The swing and elbow axes of a hand-guided sack lifter have friction brakes, so that the arm stays where it is let go. This part houses one brake and guides its pad.

- It is carried by a 50 mm square tube with 4 mm walls and passes through it.
- The rubbing face lies 5 to 5.5 mm from the tube's near side.
- Pad: 18.3 mm across, 28 mm long.
- Behind it, ten disc springs 18 mm across: 14 mm long free, 11 mm pressed, then giving 1250 N.
- The force is set from the far side with an M20 × 1.5 set screw, 16 mm long. The screw must be in its thread before it meets the springs.
- Friction drags the pad sideways with about 375 N.
- Two brakes a machine, 400 of these a year.

Pad, springs and screw sit in one line, so the housing is a plain sleeve with one bore. At 18.5 mm that bore guides the pad with 0.2 mm of play, clears the springs, and is also the tapping size for M20 × 1.5. One boring pass serves all three.

The sleeve is 56 mm long, which leaves a few millimetres outside each wall of the 50 mm tube for a weld. It ends 2.5 mm from the rubbing face, so the pad is guided almost to its tip. Wear doesn't close this gap: the screw is turned in after the pad, and at full force its thread has 4.5 mm left for that.

The thread runs 24 mm in from the far end. With the springs still free, the 16 mm screw is already fully inside, so it starts by hand.

The outside is 30 mm, leaving 5 mm of wall round the thread. S235 tube welds easily and is strong enough for 1250 N. After welding, an 18.5 mm reamer is run through the bore and then the thread is tapped, because the heat would distort both.

CAD program (CadQuery, mm):

```python
"""Drag boss. The pad stands out at z = 0; its springs and their set screw go in from the other end."""

import cadquery as cq

EDGE = 0.5  # lead-in chamfer
DRAG_BOSS_D = 30
DRAG_BOSS_L = 56
DRAG_BORE = 18.5
DRAG_THREAD = 20
DRAG_THREAD_L = 24


def ring(outside, bore, length):
    """A plain ring on z = 0, with all four edges broken."""
    return (
        cq.Workplane("XY")
        .circle(outside / 2)
        .circle(bore / 2)
        .extrude(length)
        .edges("%CIRCLE")
        .chamfer(EDGE)
    )


boss = (
    ring(DRAG_BOSS_D, DRAG_BORE, DRAG_BOSS_L)
    .faces(">Z")
    .workplane()
    .hole(DRAG_THREAD, DRAG_THREAD_L)
)

result = boss
```
